We need eight rims for a robot whose wheel servos sit inside the wheels. Measure from the servo's output face, outward positive.

The servo is 42 mm square and 84 mm long, corners 27 mm from the axis. Its output has a 10 mm boss, 2 mm high, and four M3 threads on a 22 mm circle. Leads plug into its sides between 71 and 81 mm behind the output face and must not touch anything that turns.

The bought tyre is foam-filled, 160 mm across and 80 mm wide, and reaches from -66 to 14 mm. Its bore is 104.1 mm, widened to 110.2 mm over the outer 4 mm. It is glued on. A turned aluminium cap, 30 mm across, goes under the screw heads outside.

Worst case, a step lands on one wheel: 285 N upward and 143 N sideways at the tread. The drive gives 9 N m at most.

The servo fills the middle of the wheel, so the rim is a barrel open toward the robot, carried by a web at its outer end. I print it in PETG, solid, with the outer face on the bed.

The barrel is 104 mm outside and 97 mm inside, which leaves over 21 mm round the servo's corners. It ends 66 mm behind the output face, with the tyre, and so stays 5 mm clear of the plugs. A lip of 110 mm, 2 mm thick, sits in the tyre's wider bore and locates it for gluing.

The tyre's middle lies behind the web, so every load also tilts the wheel. That bends the spokes out of plane, and I make them deeper than wide: ten, 12 mm deep and 8 mm wide. In the one-wheel step I estimate 26 MPa at their roots, against about 35 for PETG. The margin is small and has to be tested.

The centre has a 10.3 mm hole and four of 3.4 mm.

CAD program (FreeCAD, mm):

```python
"""Rim. z = 0 lies on the horn; the servo lies inside the barrel."""

import FreeCAD as App
import Part
from FreeCAD import Vector
from math import cos, radians, sin

CLEAR = {2.5: 2.9, 3: 3.4, 4: 4.5, 5: 5.5, 6: 6.6, 8: 9}
SMALL = {"circle": 22, "bolts": 4}
PILOT_D = 10
RIM_R = 52
RIM_LIP_R = 55
RIM_DEPTH = 66
RIM_T = 12
RIM_SPOKES = 10
CENTRE = [(0, 0)]


def circle_of(d, count):
    return [(d / 2 * cos(radians(k * 360 / count)), d / 2 * sin(radians(k * 360 / count))) for k in range(count)]


def horn_holes(size):
    return circle_of(size["circle"], size["bolts"])


def drill(part, z, points, d, depth):
    """Holes down into the face at height z."""
    return part.cut([Part.makeCylinder(d / 2, depth, Vector(x, y, z - depth)) for x, y in points])


def disc(z, d, height):
    return Part.makeCylinder(d / 2, height, Vector(0, 0, z))


def rims(part, z, d):
    """The round edges of diameter d at height z."""
    return [e for e in part.Edges if isinstance(e.Curve, Part.Circle) and abs(e.Curve.Radius - d / 2) < 1e-3 and abs(e.Curve.Center.z - z) < 1e-3]


rim = disc(-RIM_DEPTH, 2 * RIM_R, RIM_DEPTH + RIM_T)
rim = rim.fuse(disc(RIM_T - 2, 2 * RIM_LIP_R, 2)).removeSplitter()
rim = rim.makeChamfer(1, rims(rim, -RIM_DEPTH, 2 * RIM_R))
rim = drill(rim, RIM_T, CENTRE, 2 * RIM_R - 7, RIM_DEPTH + RIM_T)

hub = disc(0, 2 * 21, RIM_T)
spoke = Part.makeBox(32, 8, RIM_T, Vector(34 - 32 / 2, -8 / 2, 0))
spokes = [spoke.rotated(Vector(0, 0, 0), Vector(0, 0, 1), k * 360 / RIM_SPOKES) for k in range(RIM_SPOKES)]
rim = rim.multiFuse([hub] + spokes).removeSplitter()

rim = drill(rim, RIM_T, CENTRE, PILOT_D + 0.3, RIM_T)
rim = drill(rim, RIM_T, horn_holes(SMALL), CLEAR[3], RIM_T)

result = rim
Part.show(result)
```
